A spraying drone's landing frame, with full spray tanks, hangs from the airframe at four clamps. This is the lower half of one clamp, the one that carries the load.

- It holds a level tube of 25 mm diameter from below.
- The upper half lies between the tube and a deck, with clearance holes 20 mm either side of the tube's axis.
- Two M6 screws come down through deck and upper half, and end 14.4 mm below the tube's axis. They are turned from above only.
- In a hard pull-up the tube presses down with 300 N.
- It must be able to find its place along the tube before it is tightened.
- Outdoors, with pesticide and fertiliser. The need is 200 a year.

Since the screws are turned only from above, I put the threads in this half and do without nuts. It is a 6061-T6 block, 56 mm wide, 20 mm along the tube and 24 mm deep from the tube's axis, tapped M6 right through at ±20 mm. The screws engage about 14 mm, more than twice their diameter.

A 25 mm seat leaves 11.5 mm of metal under the tube. Taken as a beam between the screws, that section bends with 300 N x 40 mm / 4 = 3 N m, or 7 MPa on top of the clamping stress. The clamping is by far the greater load, and it sets the depth. At 3 N m each screw pulls with about 3 N m / (0.2 x 0.006 m) = 2500 N, and the same beam then bends with 5000 N x 40 mm / 4 = 50 N m. Both loads together give 53 N m, or 120 MPa, where 6061-T6 yields at 276 MPa. A block 18 mm deep would hold the same length of thread, but with 5.5 mm under the tube the clamping alone would bring it to about 500 MPa. A close seat spreads the load and eases this, but I can't count on it. The screws are drawn to 3 N m, no more.

The split face stops 0.5 mm short of the axis, so the screws squeeze the tube. Run in loosely, they let the clamp slide along it first. I mill the block, tumble it and anodise it with the threads masked.

The part in CadQuery (millimetres):

```python
"""Rail cap. The tube's axis is z, and +y points down as fitted."""

import cadquery as cq

CLAMP_GAP = 1
RAIL_D = 25
RAIL_CAP = (56, 24, 20)
RAIL_CLAMP_BOLT = 20


def both(v):
    return -v, v


def clamp_half(size, seat):
    """Half a clamp about the tube's axis, z; its screws run along y."""
    tube = cq.Workplane("XY").circle(seat / 2).extrude(size[2] / 2, both=True)
    return (
        cq.Workplane("XY", origin=(0, CLAMP_GAP / 2, 0))
        .box(size[0], size[1] - CLAMP_GAP / 2, size[2], centered=(True, False, True))
        .edges("|Z and >Y")
        .fillet(2)
        .cut(tube)
    )


size = RAIL_CAP
seat = RAIL_D
d = 6
places = both(RAIL_CLAMP_BOLT)

half = (
    clamp_half(size, seat)
    .faces(">Y")
    .workplane(origin=(0, 0, 0))
    .pushPoints([(x, 0) for x in places])
    .hole(d)
)

result = half
```
